The customer's grippers hook onto a raised rest beside the robot's tool flange before they are bolted up. We need that rest. Take the flange's axis and the outer face of the adapter plate as datum.

The plate is flat and 20 mm thick. It has 13.5 mm holes 69.3 mm below the axis, 40 mm to either side. Behind them the steel flange has M12 threads, 22 mm deep. The gripper bears on the rest 25 mm above the plate. A tongue on it, 20 mm wide and 8 high, lies across the rest and points at the axis. Keep the central 96 mm hole open, and stay within 140 mm of the axis.

While it hangs there, a gripper with its part can push sideways on the tongue with 2.3 kN. Oil mist, frequent tool changes, 3,000 a year.

A length of 45 × 25 mm flat bar already has the right height, so the block is sawn off at 150 mm and only slotted and drilled. Aluminium 6061-T6 keeps it under half a kilogram, which matters because it comes off the payload.

A slot 20.5 mm wide and 9 deep crosses the whole block between the two screws, with 1 mm of room under the tongue. The sideways 2.3 kN presses on 45 × 8 mm of its flank, which is 6.4 MPa. The tongue has 0.5 mm of play from side to side. A slot of 20 mm would leave it none, and a gripper might not go on.

Two M12 × 45 screws pass through block and plate and reach 15 mm into the flange. Their heads are sunk 15 mm and end 3 mm under the top, so the gripper sits flat. The counterbores leave 2.8 mm to the side facing the axis. That side is 56.5 mm from the axis, clear of the central hole.

CAD program (CadQuery, mm):

```python
"""Adapter block. The flange's axis is z, and z = 0 is the face of the steel flange, so the plate's outer face lies at z = 20; x points up."""

import cadquery as cq

CLEAR = {12: 13.5}
HEAD = {12: 18}
TOOL_CIRCLE = 160
ADAPTER_T = 20

JAW_X, JAW_W, JAW_H, JAW_L, JAW_R = -79, 45, 25, 150, 2
JAW_TOP = ADAPTER_T + JAW_H

block = (
    cq.Workplane("XY", origin=(JAW_X, 0, ADAPTER_T))
    .box(JAW_W, JAW_L, JAW_H, centered=(True, True, False))
    .edges("|Y")
    .fillet(JAW_R)
)

# The slot gives the gripper's 20 mm tongue 0.5 of play at the sides and 1 underneath
slot = cq.Workplane("XY", origin=(JAW_X, 0, JAW_TOP - 9)).rect(64, 20.5).extrude(9)
block = block.cut(slot)

block = (
    block.copyWorkplane(cq.Workplane("XY", origin=(0, 0, JAW_TOP)))
    .polarArray(TOOL_CIRCLE / 2, 150, 60, 2)
    .cboreHole(CLEAR[12], HEAD[12] + 2, JAW_TOP - (ADAPTER_T + 10))
)

result = block
```
